A lift-off guard over a conveyor must tell a safety switch that it is in place. This part holds the switch's key, 26 × 26 × 13 mm, on the guard. Measured from the key's middle, in the plane of the guard's 2 mm side wall and seen from outside, that wall ends 14 mm to the left and its lower edge is 32 mm up; its first slot begins 42 mm above that edge. The machine's wall stands 16 mm to the right, and the switch's top is 16 mm down; the switch reaches from that wall to 10 mm left of the key's middle. Just inside the guard's wall sits a fixed collar, 34 mm in diameter, its middle 54 mm to the left and 39.5 mm up. The key faces inward, and its back is 3 mm inside the guard wall's inner face. The guard is lifted straight up, set down on the floor and hosed daily. Needed: 40 a year.

The key hangs beyond the guard's corner, both lower and further right, so the part is a flat hook, laser cut from 3 mm stainless 304. That thickness puts the key's back where the switch expects it, with no bend to hold to size.

A leg 20 mm wide laps the inside of the guard's wall by 20 × 26 mm and is welded there, 16 mm short of the first slot. Below the guard's edge the plate widens to the right into a seat as high as the key, 26 mm, on which the key is glued. A sloping edge joins seat and leg, in place of a square notch. A sideways knock on the floor bends the plate most 4 mm above that slope, at the guard's edge, where it is 20 × 3 mm.

The seat ends flush with the key below and to the right, and the leg ends 3 mm short of the collar. So 3 mm stay free to the switch and to the machine's wall, and the guard lifts straight off. The free corners have a 4 mm radius.

A plate that ended level with the key, 45 mm below the guard's edge, wouldn't shield it from the floor: the glued key would take the blow when the guard is set down. So the leg runs on 10 mm below the key, at its full width of 20 mm, and lands first. This heel passes the switch with 4 mm to spare. The inner corner between heel and seat has a 4 mm radius too, which still leaves the switch its 3 mm.

The model, in CadQuery:

```python
"""Guard finger. It hangs from the guard's side wall, and holds the key over the switch.

The key's middle is at x = y = 0, and Y points up. The key is glued on the face z = 0; the other face lies on the guard's wall.
"""

import cadquery as cq

CELL_X = 1050
SKIN = 3
GUARD_X = -1330
GUARD_L = 500
GUARD_PATH = [(395, 840), (395, 1025), (130, 1092), (-130, 1092), (-395, 1025), (-395, 840)]
SENSOR_AT = (-380, 770)
SENSOR_W = 26
SENSOR_H = 44
SENSOR_GAP = 3
HEEL = 10  # the leg runs on so far below the key, and meets the floor first

KEY_X, KEY_Z = -CELL_X - 3 - SENSOR_W / 2, SENSOR_AT[1] + SENSOR_H / 2 + SENSOR_GAP + SENSOR_W / 2

w, root, hem = SENSOR_W / 2, GUARD_X + GUARD_L / 2 - KEY_X, GUARD_PATH[0][1] - KEY_Z

result = (
    cq.Workplane("XY")
    .polyline([
        (root - 20, -w - HEEL),
        (root, -w - HEEL),
        (root, -w),
        (w, -w),
        (w, w),
        (root, hem - 4),
        (root, hem + 26),
        (root - 20, hem + 26),
    ])
    .close()
    .extrude(SKIN)
    # the corner where the arm's slope meets the leg stays sharp
    .edges("|Z")
    .filter(lambda e: abs(e.Center().y - (hem - 4)) > 0.01)
    .fillet(4)
)
```
